We need 30 hollow motor shafts a year for the larger joints of a space arm. Heights are from the gear's seat, plus toward the gear.

On the shaft, from the rear:
- an encoder ring and a brake disc, bore 19 mm with a flat 8.7 mm from the axis, between -65.5 and the rear bearing;
- two ball bearings 20 x 32 x 7, at -45.4 to -38.4 and -12 to -5;
- between them a bonded rotor, bore 23 mm, from -33 to -16;
- the gear's wave generator, from -1 to 7, same bore and flat as the brake disc, but with the bore fully round from -1 to -0.4, then a 19 x 1.2 circlip.

A cable sleeve of 12 mm runs through the middle at a different speed and must not touch. The shaft sees 0.82 Nm at peak, up to 400 rpm, and -40 to +80 °C.

Torque hardly matters here. At the flat under the wave generator, where the wall is thinnest, 0.82 Nm gives about 1.5 MPa of shear. What counts is room for the sleeve and a steady grip in the bearings.

The 15 mm bore leaves 1.5 mm all round the sleeve. The journals are ground to 20.01 mm for a light press. Aluminium would shrink at least 0.013 mm more than the steel rings at -40 °C and lose that press. Titanium follows the rings closely and is lighter than steel, so I turn the shaft from titanium bar.

The diameters step up from both ends to a collar of 26 mm. The rotor slides on from the rear and stops against it, and a 23 mm step beside it stops the front bearing.

Brake, encoder ring and wave generator must turn with the shaft, yet come off again. So both 19 mm ends get a milled flat, which still leaves 1.2 mm of wall.

The part in build123d (millimetres):

```python
"""Big motor shaft. Hollow, with a flat for brake and encoder ring, and a flat and a circlip groove for the wave generator"""

from dataclasses import dataclass
from build123d import *

EDGE = 0.3  # lead-in chamfer
FIT = 0.04  # play of pilots and bonded seats, taken off the shaft
GEAR_FIT = 0.01  # play of the pilots on the parts of a strain wave gear, each finished to suit its mate
JOURNAL_PRESS = 0.01
HOUSING_D = 83
MOUTH_BORE = 77
HUB_SCREW_STEP = 22.5


@dataclass(frozen=True)
class Row:
    """A row of radial holes through a socket into its spigot. Dowels take torque and tilt, and sunk screws between them clamp the wall."""
    socket_d: float
    spigot_d: float
    z: float
    first: float
    step: float
    count: int
    every: int  # the first hole holds a dowel, and so does every so many-th after it
    screw: float = 3
    length: float = 8

    @property
    def wall(self):
        return (self.socket_d - self.spigot_d) / 2


HUB_ROW = Row(HOUSING_D, MOUTH_BORE, -9, -6 * HUB_SCREW_STEP, HUB_SCREW_STEP, 13, 4)  # none over the neck, where no driver reaches
BEARING_W = 8
BEARING_Z = 6
HUB_BORE = 66
SHOULDER_T = 1.5


@dataclass(frozen=True)
class Core:
    """Shaft, sleeve and sensor sizes that joints share."""
    hub_row: Row
    journal: float
    bearing_d: float
    bearing_w: float
    inner_ring_d: float
    washer_t: float  # the wave washer's strip, and its working height
    washer_h: float
    bore: float
    rotor_bore: float
    flat: float
    stator_l: float
    winding: float  # overhang at each end of the stack
    wall: float  # from the spline's seat to the back of the front bearing
    clip_groove_d: float  # DIN 471, in front of the wave generator
    clip_t: float
    sleeve_d: float
    sleeve_bearing_d: float
    sleeve_inner_ring_d: float
    brake_d: float
    ring_d: float
    clamp: float  # from the spline's seat to the back of the clamp ring
    sensor_d: float
    sensor_sunk: float  # from the cap's face to the sensor's top
    sensor_hub_d: float
    sensor_hub_t: float
    sensor_rim_bore: float
    sensor_pcd: float
    sensor_screw: float
    sensor_screws: int


@dataclass(frozen=True)
class Boss:
    """The boss of a flexspline."""
    d: float
    bore: float
    t: float
    pcd: float
    screw: float
    screws: int
    dowel_pcd: float


BIG = Core(HUB_ROW, journal=20, bearing_d=32, bearing_w=7, inner_ring_d=23.8, washer_t=0.4, washer_h=2, bore=15, rotor_bore=23, flat=0.8, stator_l=23, winding=4,
           wall=12, clip_groove_d=18, clip_t=1.2, sleeve_d=12, sleeve_bearing_d=18, sleeve_inner_ring_d=13.9, brake_d=48, ring_d=32, clamp=17.5,
           sensor_d=60, sensor_sunk=1.5, sensor_hub_d=34.4, sensor_hub_t=5, sensor_rim_bore=45, sensor_pcd=52, sensor_screw=4, sensor_screws=8)
SPOKE_SUNK = 2.5
DIAPHRAGM = 0.5
DIAPHRAGM_GAP = 0.5
WAVE_W = 8
NOSE = 3
SHIELD_T = 4
LIP_T = 1
FLOAT = 0.4
EAR_T = 2.5
BRACKET_T = 4.5
RING_T, RING_LIP, AIR_GAP = 4, 0.5, 0.5
LONG_POST = 15
SHORT_POST = 10
BOARD_T = 2


@dataclass(frozen=True)
class Mounting:
    """How a motor is screwed to its hub from behind."""
    flange: float  # of the hub, under the circular spline
    pcd: float
    screw: float
    length: float
    room: float = HUB_BORE  # the hub's bore behind its flange


@dataclass(frozen=True)
class Size:
    """One size of joint, and the stations along its axis."""
    name: str
    core: Core
    face: float  # outer face of the cap
    bearings: int
    gear: int
    ratio: int
    spline_d: float
    spline_w: float
    spline_pcd: float
    spline_screws: int
    pilot_d: float
    pilot: float
    cup_d: float
    cup_l: float  # from the circular spline's near face to the boss
    boss: Boss
    stator_d: float
    rotor_d: float
    mounting: Mounting

    @property
    def motor_d(self):
        return self.stator_d + 16

    @property
    def on_hub_end(self):
        """A motor too wide for the hub's bore seats on the hub's end, and the others on its flange."""
        return self.mounting.pcd > self.mounting.room

    @property
    def nut(self):
        return BEARING_Z + self.bearings * BEARING_W

    @property
    def shoulder(self):
        return self.nut + SHOULDER_T

    @property
    def sensor_top(self):
        return self.face - self.core.sensor_sunk

    @property
    def sensor_hub(self):
        return self.sensor_top - SPOKE_SUNK

    @property
    def boss_top(self):
        return self.sensor_hub - self.core.sensor_hub_t

    @property
    def sensor_t(self):
        return self.sensor_top - self.boss_top + self.boss.t - DIAPHRAGM - DIAPHRAGM_GAP

    @property
    def seat(self):
        return self.boss_top - self.cup_l - self.spline_w

    @property
    def flange_rear(self):
        return self.seat - self.mounting.flange

    @property
    def clamp(self):
        return self.seat + self.core.clamp

    @property
    def clamp_t(self):
        return self.boss_top - self.boss.t - self.clamp

    @property
    def front_bearing(self):
        return self.seat - self.core.wall

    @property
    def stator(self):
        return self.front_bearing - 1 - self.core.stator_l

    @property
    def rear_bearing(self):
        return self.stator - 1 - LIP_T - FLOAT - self.core.bearing_w

    @property
    def motor_rear(self):
        return self.stator - 2 - self.core.bearing_w

    @property
    def shield_rear(self):
        return self.motor_rear - SHIELD_T

    @property
    def bracket(self):
        return self.shield_rear - EAR_T - LONG_POST

    @property
    def output_ring(self):
        return self.bracket - BRACKET_T - AIR_GAP - RING_T

    @property
    def board(self):
        return self.bracket - EAR_T - SHORT_POST - BOARD_T


LARGE = Size("Large", BIG, 64, 2, 20, 160, 70, 7.5, 62, 16, 54, 3, 50, 21.5, Boss(32, 16, 3, 24, 5, 8, 27), 60, 35, Mounting(6, 71, 2.5, 12))


def outline(corners, edge=EDGE):
    """A half section in the XZ plane through corners (diameter, z), anticlockwise, its outer corners chamfered."""
    points = [Vector(d / 2, z) for d, z in corners]
    points = [p for p, q in zip(points, points[1:] + points[:1]) if (p - q).length > 1e-6]
    path = []
    for before, p, after in zip(points[-1:] + points, points, points[1:] + points[:1]):
        u, v = p - before, after - p
        square = u.normalized().cross(v.normalized()).Z > 0.99
        if edge and square and p.X > 0 and min(u.length, v.length) > 2.5 * edge:
            path += [p - u.normalized() * edge, p + v.normalized() * edge]
        else:
            path.append(p)
    with BuildSketch(Plane.XZ) as section:
        Polygon(*path, align=None)
    return section.sketch


def stepped(start, outside, inside=0, edge=EDGE):
    """The half section of a turned piece. Outside and inside are steps (diameter, up to z); one number is a plain bore."""
    def wall(steps):
        lows = [start, *(z for _, z in steps)]
        return [corner for (d, z), low in zip(steps, lows) for corner in ((d, low), (d, z))]
    inside = inside if isinstance(inside, list) else [(inside, outside[-1][1])]
    return outline(wall(outside) + wall(inside)[::-1], edge)


def shaft_stations(size):
    """Rear end, rear bearing, front bearing and front face of the wave generator on a motor shaft, from the spline's seat."""
    return [z - size.seat for z in (size.bracket + AIR_GAP + RING_LIP, size.rear_bearing, size.front_bearing, size.seat + WAVE_W - 1)]


def shaft_flat(core):
    """From the axis to the flats of a motor shaft."""
    return (core.journal - 1 - FIT) / 2 - core.flat


size = LARGE

core = size.core
tail, rear, front, wave = shaft_stations(size)
journal, end_d, rotor_stop = core.journal + JOURNAL_PRESS, core.journal - 1, front - core.winding
with BuildPart() as shaft:
    revolve(stepped(tail, [(end_d - FIT, rear), (journal, rear + core.bearing_w), (core.rotor_bore - FIT, rotor_stop), (core.rotor_bore + 3, front - 1),
                           (core.rotor_bore, front), (journal, wave - WAVE_W), (end_d - GEAR_FIT, wave), (core.clip_groove_d, wave + core.clip_t + 0.1),
                           (end_d - FIT, wave + NOSE)], core.bore), Axis.Z)
    for z, length in ((tail, rear - tail - 1), (wave - WAVE_W + 0.5, WAVE_W + NOSE)):
        with Locations((shaft_flat(core), 0, z)):
            Box(core.journal, core.journal, length, align=(Align.MIN, Align.CENTER, Align.MIN), mode=Mode.SUBTRACT)

result = shaft.part
```
